In a telescopic leg drive, a guide collar is screwed onto the end of a 40 mm tube. The drive's torque, up to 3.8 N m, reverses on that thread at every step, and this piece must keep it from working loose.

What is there: the tube's M40 x 1 outside thread, of which 6 mm stays free beyond the collar, and the collar's flat end face, 48 mm across. Another drive passes close by, so nothing may stand out past the collar. It must be possible to tighten and release the piece with a standard hook spanner while the tube is in place. The drives work in dry rooms. Twelve are needed a year.

A thin ring jammed against the collar takes up the play in the thread, so the reversing torque can't rattle it. It carries only its own clamping force, and three turns of thread are enough. That makes it 3 mm thick and leaves 3 mm of free thread for backing it off.

The outside is 46 mm, 1 mm inside the collar all round. Four slots, 5 mm wide and 1.5 mm deep, take the hook spanner. Their corners are square, with a radius of 0.2 mm at most. A radius of 1.5 mm, as much as the slots are deep, would leave a floor only 2 mm wide, and the spanner's square nose would find no straight side to push on. A 5 mm end mill that points at the ring's axis cuts them square. With one every 90°, a slot can be reached between the neighbouring parts. The slots leave 1.5 mm of metal over the thread.

I turn and thread it in 6061 on the end of a tube, slot it and part it off. The outer edge away from the collar gets a 0.5 mm chamfer.

The model, in CadQuery:

```python
"""Lock ring."""

import cadquery as cq

TUBE_D = 40
RING_D, RING_T, RING_SLOT, RING_SLOTS = 46, 3, (1.5, 5), (45, 135, 225, 315)  # slots for a DIN 1810 A hook spanner


def half_section(*points):
    """(radius, z) corners of a piece that is revolved about z."""
    return cq.Workplane("XZ").polyline(points).close()


ring = half_section(
    (TUBE_D / 2, 0),
    (RING_D / 2, 0),
    (RING_D / 2, RING_T - 0.5),
    (RING_D / 2 - 0.5, RING_T),
    (TUBE_D / 2, RING_T),
).revolve(360, (0, 0), (0, 1))

slots = (
    cq.Workplane("XY")
    .polarArray(RING_D / 2 + 1, RING_SLOTS[0], 360, len(RING_SLOTS))
    .rect(2 * RING_SLOT[0] + 2, RING_SLOT[1])  # square corners, 0.2 at most, for the spanner's nose
    .extrude(RING_T)
)

result = ring.cut(slots)
```
